Inside a diffusion pump, oil drips from the upper jets onto the hot shoulder of the stage below and can flash into stray vapour. A loose shield over that shoulder should catch the drops and stay cooler than the stage.

- Datum: the flat top of the shoulder.
- Above it the stage is 94 mm across, with a 2 mm fillet at its foot. The shield is put on from above.
- The shoulder is 112.8 mm across, with a 4 mm rounded edge.
- Below, the stage flares from 113 mm across at -9.3 mm to 146 mm across at -16.4 mm. The shield must cover this slope without touching it.
- The casing bore is 180 mm. Leave at least 12 mm beside the shield for the pumped gas.
- Vacuum, with silicone oil vapour up to 250 °C.
- It comes off by hand for cleaning.
- 300 a year.

To stay cooler than the stage, the shield should touch it as little as possible. It rests only on the flat of the shoulder, on a ring about 3 mm wide. Its sloping brim hangs some 2.3 mm clear of the flare. The 304 sheet stays unpainted, so it takes up less radiated heat.

The hole is 99 mm across. That passes over the 94 mm stage and also clears the 2 mm fillet, which would otherwise lift the shield off its seat. A short collar with a 113.6 mm bore centres it on the shoulder with 0.4 mm play a side, loose enough to lift off by hand.

From the collar the brim falls to about 152 mm across, which covers the slope and leaves nearly 14 mm to the casing.

The shield carries only its own weight, so 0.8 mm sheet is enough. It is spun over a former, with 2.4 mm radii on the inside face.

The model, in FreeCAD:

```python
"""Lower shield."""

import math

import FreeCAD as App
import Part
from FreeCAD import Vector

SLIP = 0.4  # play of nested jet pieces, a side
SPIN_R = 3  # corner radius of a spun piece, in thicknesses
JET_T = 1
LOWER_CROWN = 55 + SLIP
LOWER_SHIELD = [(49.5, 0), *[(LOWER_CROWN + JET_T + SLIP, z) for z in (0, -7)], (76, -15)]
SHIELD_T = 0.8
profile = LOWER_SHIELD
wall = SHIELD_T

start, top, bend, rim = [Vector(x, 0, z) for x, z in profile]
radius = SPIN_R * wall
slope = math.atan2(bend.z - rim.z, rim.x - bend.x)  # fall of the skirt

# centres of the two corner arcs
top_centre = top + Vector(-radius, 0, -radius)
bend_centre = bend + Vector(radius, 0, radius * math.tan((math.pi / 2 - slope) / 2))


def polar(centre, r, angle):
    return centre + Vector(r * math.cos(angle), 0, r * math.sin(angle))


def skin(d):
    """Edges of the profile, moved outwards by d, and its two ends."""
    first = start + Vector(0, 0, d)
    last = rim + Vector(d * math.sin(slope), 0, d * math.cos(slope))
    a = [polar(top_centre, radius + d, t * math.pi / 4) for t in (2, 1, 0)]
    bend_end = 3 * math.pi / 2 - slope
    b = [polar(bend_centre, radius - d, t)
         for t in (math.pi, (math.pi + bend_end) / 2, bend_end)]
    edges = [
        Part.LineSegment(first, a[0]).toShape(),
        Part.Arc(*a).toShape(),
        Part.LineSegment(a[2], b[0]).toShape(),
        Part.Arc(*b).toShape(),
        Part.LineSegment(b[2], last).toShape(),
    ]
    return edges, first, last


inner, inner_first, inner_last = skin(0)
outer, outer_first, outer_last = skin(wall)
edges = [
    *inner,
    Part.LineSegment(inner_last, outer_last).toShape(),
    *reversed(outer),
    Part.LineSegment(outer_first, inner_first).toShape(),
]
face = Part.Face(Part.Wire(edges))

result = face.revolve(Vector(0, 0, 0), Vector(0, 0, 1), 360)
Part.show(result)
```
